Fastener that holds the ring mechanism of a binder to its spine, two to a binder.

- **Stack to clamp, from outside in:** PVC film 0.3 mm, greyboard 2 mm, PVC film 0.3 mm, hardened steel foot 0.4 mm. Total 3.0 mm.
- **Holes:** 4.2 mm in every layer.
- **Room on the foot:** flat for 3.0 mm from the hole's centre toward the rings, where a ramp rises, and 4 mm the other way to the foot's end.
- **Room outside:** the binder lies on this face, so no more than 2 mm may stand out, with no edge that scratches a table.
- **Load:** up to 100 N of pull along the axis, when a ring is pulled sideways.
- **Access:** from both sides; the mechanism is already assembled.
- **Environment:** damp rooms, visible on both faces.
- **Quantity:** 100,000 a year.

The soft board sets the head and the small foot sets the tail. A semi-tubular rivet suits both, because its thin tail rolls over with little force on the board. It is cold-headed from C10C wire, which is soft enough to roll, and nickel-plated against damp.

- **Head.** It is 8 mm across, so it bears on 36 mm² round the hole. At 100 N the board sees 2.7 MPa. It stands out 1.2 mm, with its outer edge rounded to 0.6 mm to spare the table.
- **Shank.** At 4 mm it clears the holes by 0.1 mm all round. It is solid for the first 1.6 mm.
- **Tail.** Above that it is a tube with a 0.4 mm wall. Its 4.5 mm² carries 100 N at 22 MPa. Rolled outward over the foot, it reaches 2.8 mm from the centre, just inside the 3.0 mm of flat before the ramp.

The model, in CadQuery:

```python
"""Rivet."""

import cadquery as cq

SKIN_T = 0.3
BOARD_T = 2  # covers and spine
HOUSING_T = 0.4
RIVET_D = 4
RIVET_WALL = 0.4
ROLL_R = 0.2  # inside the rolled tail
HEAD_D, HEAD_H, HEAD_R = 8, 1.2, 0.6
BORE_FLOOR = 1.6

GRIP = 2 * SKIN_T + BOARD_T + HOUSING_T

shank_r = RIVET_D / 2
bore_r = shank_r - RIVET_WALL
roll_x = shank_r + ROLL_R
roll_outer = ROLL_R + RIVET_WALL

head = cq.Workplane("XY").circle(HEAD_D / 2).extrude(-HEAD_H).faces("<Z").edges().fillet(HEAD_R)

shank = (
    cq.Workplane("XZ")
    .lineTo(shank_r, 0)
    .lineTo(shank_r, GRIP)
    .threePointArc((roll_x, GRIP + ROLL_R), (roll_x + ROLL_R, GRIP))
    .lineTo(roll_x + roll_outer, GRIP)
    .threePointArc((roll_x, GRIP + roll_outer), (bore_r, GRIP))
    .lineTo(bore_r, BORE_FLOOR)
    .lineTo(0, BORE_FLOOR)
    .close()
    .revolve(360, (0, 0, 0), (0, 1, 0))
)

result = head.union(shank)
```
